Closing a small greased gearbox in a window cleaning robot, this part also takes the thrust of the pad's shaft, up to 30 N away from the glass. From the output axis (x/y) and the glass (z), its case ends at z 43.1 with screws at 17.5/25, −26.4/−15.3 and 34.6/−16.2; an 8 x 16 x 5 mm bearing lies at z 36.5 to 41.5, a 4 mm gear pin at 15.3/−23.5 ends at z 45.5, a 4 mm dowel at −10/27.3 ends at z 46.1, and a worm along x at y −43.3, z 38.5 has a 4.2 mm neck and a 7 mm bearing from x 28.5 that pulls toward the motor with up to 24 N. Above it a circuit board rests at −10/−14, z 49.5, and a switch plate at 17/±14, z 48.5; make 60,000 a year, alike for both ends of the robot. The case is open to a radius of 24.8 mm round the output axis and 17.5 mm round the gear pin, and 9.4 mm wide along the worm; on the pin, a worm wheel 33.6 mm across ends at z 41.5. The strip that the motor is screwed to stands at x −3.5 to −1.3, up to z 50.5, with a 5 mm screw head at z 47 on its +x face. Just before the worm's bearing, a slot across the case from x 27.0 to 28.7 can back whatever holds that bearing.

The thrust path shapes the cover. The bearing's outer ring bears on a shoulder at z 41.5, and from there three ribs, 2.4 mm high on a 1.5 mm plate, run to the three screws. Glass-filled nylon keeps the plate stiff when warm, and moulding gives all the posts at once.

Seats for bearing, gear pin and dowel are cut after moulding in one holding. Pin and dowel then set the cover to the case, so both output bearings line up.

A fork 1.3 mm thick reaches down over the worm's neck and stops 0.1 mm short of its bearing, to hold the outer ring against the pull toward the motor. As it drops in from above, the worm can be fitted first.

Round the output gear, a low wall inside the joint keeps grease off it. Round the worm wheel and along the worm there is none, and a worm at 6700 rpm throws off even stiff grease. A wall 1 mm deep and 1.2 mm thick must be added there, close inside the edge of the case's opening: it ends at z 42.1, 0.6 mm above the worm wheel, and clears the worm too. Every cover has the board's post and both posts for the switch plate, so one mould serves both ends.

The model, in CadQuery:

```python
"""Gear cover."""

from math import atan, cos, degrees, hypot, radians, sin, tan
import cadquery as cq

THIN = 1.5
DRAFT = 0.7
CLEAR = 3.2
BOSS = 5.8
PILOT_S = 1.7
BOSS_S = 4.4
WORM_M = 0.6
WORM_D = 7.2
WHEEL_TEETH = 54
SPUR_M = 0.8
PINION_TEETH = 12
GEAR_TEETH = 58
CENTRES, IDLER_ANGLE = SPUR_M * (PINION_TEETH + GEAR_TEETH) / 2, -57
IDLER = (CENTRES * cos(radians(IDLER_ANGLE)), CENTRES * sin(radians(IDLER_ANGLE)))
WORM_Y, WORM_Z, MOTOR_X = IDLER[1] - (WORM_D + WORM_M * WHEEL_TEETH) / 2, 38.5, -3.5
WORM_WHEEL_Z = 36.5
WORM_WHEEL_W = 5
PIN_D, PIN_L, PIN_Z = 4, 22, 23.5
BEARING_D = 16
BEARING_W = 5
UPPER_Z = 36.5
BEARING_SEAT, PIN_SEAT = BEARING_D + 0.02, PIN_D + 0.02  # both slip in and lie between shoulders; suction bears on the cover's
DOWEL_L, DOWEL_Z, DOWEL_AT = 8, 38.1, (-10, 27.3)
TIP_X = 28.5
TIP_RELIEF = 5.6
FORK_T = 1.3
FORK_PLAY = 0.1
CASE_TOP = 43.1
CASE_R = 24.8
IDLER_R = 17.5
TROUGH_W = 9.4
STRIP_T = 2.2
CASE_SCREWS = [(17.5, 25), (-26.4, -15.3), (34.6, -16.2)]
PLATE_POSTS, PLATE_POST_Z = [(17, -14), (17, 14)], 48.5
LID_TOP = CASE_TOP + THIN
LID_RIB = 2.4
BOARD_Z = 49.5
LID_POST = (-10, -14)


def peg(x, y, root, tip, d, draft=DRAFT):
    """A drafted boss or core pin along z, d across at its tip."""
    way = 1 if tip > root else -1
    return cq.Solid.makeCone(d / 2 + abs(tip - root) * tan(radians(draft)), d / 2, abs(tip - root), cq.Vector(x, y, root), cq.Vector(0, 0, way))


def rib(x, y, root, tip, long, thick, turn=0, draft=DRAFT):
    """A drafted bar along z, long x thick at its tip."""
    more = 2 * abs(tip - root) * tan(radians(draft))
    return (
        cq.Workplane("XY", origin=(0, 0, root))
        .rect(long + more, thick + more)
        .workplane(offset=tip - root)
        .rect(long, thick)
        .loft(ruled=True)
        .rotate((0, 0, 0), (0, 0, 1), turn)
        .translate((x, y, 0))
    )


def turned(points):
    return cq.Workplane("XZ").polyline(points).close().revolve(360, (0, 0, 0), (0, 1, 0))


def pin_seat(x, y, floor, mouth, stock):
    """A seat for the gear pin or the dowel, with its lead-in; it is milled to size in one holding with the bearing's seat."""
    way, r = (1 if mouth > floor else -1), PIN_SEAT / 2
    return turned([(0, floor), (r - stock, floor), (r - stock, mouth - way * (0.3 + stock)), (r + 0.4, mouth + way * 0.1), (0, mouth + way * 0.1)]).translate((x, y, 0))


def bearing_seat(shoulder, mouth, stock):
    """A seat for the outer ring of a 688, with its lead-in; stock is left on its wall for boring."""
    way, r = (1 if mouth > shoulder else -1), BEARING_SEAT / 2
    return turned([(0, shoulder), (r - stock, shoulder), (r - stock, mouth - way * (0.4 + stock)), (r + 0.5, mouth + way * 0.1), (0, mouth + way * 0.1)])


def worm_fork():
    """Reaches down over the worm's neck and holds its bearing's outer ring against the pull of the mesh."""
    x, half, tip, r = TIP_X - FORK_PLAY - FORK_T / 2, FORK_T / 2, WORM_Z - 3, TIP_RELIEF / 2
    neck = (
        cq.Workplane("YZ")
        .moveTo(-r, WORM_Z + 0.2)
        .threePointArc((0, WORM_Z + r), (r, WORM_Z + 0.2))
        .lineTo(r + 0.2, tip - 1)
        .lineTo(-r - 0.2, tip - 1)
        .close()
        .extrude(FORK_T, both=True)
    )
    return (
        cq.Workplane("XZ")
        .polyline([(-half - 0.05, CASE_TOP + 0.5), (0.03 - half, tip + 0.8), (0.3 - half, tip), (half - 0.3, tip), (half - 0.03, tip + 0.8), (half + 0.05, CASE_TOP + 0.5)])
        .close()
        .extrude(TROUGH_W, both=True)
        .intersect(rib(0, 0, CASE_TOP + 0.5, tip, 2 * FORK_T, TROUGH_W - 0.5))
        .cut(neck)
        .translate((x, WORM_Y, 0))
    )


def gear_cover(stock):
    lip, shoulder = CASE_R - 0.5, UPPER_Z + BEARING_W
    trough_start, trough_end = MOTOR_X + STRIP_T + 0.2, TIP_X + THIN
    cover = (
        cq.Workplane("XY", origin=(0, 0, CASE_TOP))
        .circle(CASE_R + THIN)
        .extrude(THIN)
        .pushPoints([IDLER])
        .circle(IDLER_R + THIN)
        .extrude(THIN)
        .pushPoints([DOWEL_AT])
        .circle(PIN_D / 2 + 1.7)
        .extrude(THIN)
        .pushPoints([((trough_start + trough_end) / 2, WORM_Y)])
        .rect(trough_end - trough_start, TROUGH_W + 2 * THIN + 0.2)
        .extrude(THIN)
    )
    for x, y in CASE_SCREWS:
        cover = (
            cover.pushPoints([(0.92 * x, 0.92 * y)])
            .slot2D(0.16 * hypot(x, y) + BOSS + 1.6, BOSS + 1.6, degrees(atan(y / x)))
            .extrude(THIN)
        )
    cover = cover.pushPoints(CASE_SCREWS).circle(CLEAR / 2).cutBlind(THIN)

    wall = turned([(lip - 1.3, CASE_TOP + 0.5), (lip - 1.25, CASE_TOP - 1.8), (lip - 0.35, CASE_TOP - 1.8), (lip, CASE_TOP - 1.3), (lip + 0.03, CASE_TOP + 0.5)])
    cover = (
        cover.union(wall.cut(peg(*IDLER, CASE_TOP - 3, LID_TOP, 2 * IDLER_R)))  # keeps the grease off the joint round the output gear; at this depth it would foul the worm wheel
        .union(peg(*DOWEL_AT, CASE_TOP + 0.5, DOWEL_Z + DOWEL_L + 1.4, PIN_D + 3))
        .union(worm_fork())
        .union(peg(0, 0, CASE_TOP + 0.5, UPPER_Z + 0.5, BEARING_D + 3.4))
    )
    for x, y in CASE_SCREWS:  # ribs carry the suction from the bearing to the screws
        long = hypot(x, y) - BOSS / 2 - 1
        cover = cover.union(rib(x * long / 2 / hypot(x, y), y * long / 2 / hypot(x, y), LID_TOP - 0.5, LID_TOP + LID_RIB, long, 1.1, degrees(atan(y / x))))
    cover = (
        cover.union(peg(0, 0, LID_TOP - 0.5, LID_TOP + LID_RIB, 2))
        .union(peg(*IDLER, CASE_TOP + 0.5, WORM_WHEEL_Z + WORM_WHEEL_W + 0.4, PIN_D + 3))
        .union(peg(*IDLER, CASE_TOP + 0.5, PIN_Z + PIN_L + 1.5, PIN_D + 3))
        .union(peg(*LID_POST, CASE_TOP + 0.5, BOARD_Z, BOSS_S))
        .union(peg(*LID_POST, CASE_TOP + 0.5, CASE_TOP - 0.6, BOSS_S))
    )
    for x, y in PLATE_POSTS:  # for the switch plate
        for tip in (PLATE_POST_Z, CASE_TOP - 1):
            cover = cover.union(peg(x, y, CASE_TOP + 0.5, tip, BOSS_S))
    for x, y in PLATE_POSTS:
        cover = cover.cut(peg(x, y, PLATE_POST_Z + 1, PLATE_POST_Z - 5.3, PILOT_S, 0.5))
    return (
        cover.cut(bearing_seat(shoulder, UPPER_Z + 0.5, stock))
        .cut(peg(0, 0, shoulder - 1, CASE_TOP, BEARING_D - 3))
        .cut(pin_seat(*IDLER, PIN_Z + PIN_L + 0.3, WORM_WHEEL_Z + WORM_WHEEL_W + 0.4, stock))
        .cut(pin_seat(*DOWEL_AT, DOWEL_Z + DOWEL_L + 0.3, CASE_TOP, stock))
        .cut(rib(MOTOR_X + STRIP_T, WORM_Y, LID_TOP + 1, LID_TOP - 0.4, 8, 4))  # clears the upper motor screw
        .cut(peg(*LID_POST, BOARD_Z + 1, BOARD_Z - 5.7, PILOT_S, 0.5))
    )


result = gear_cover(0)
```
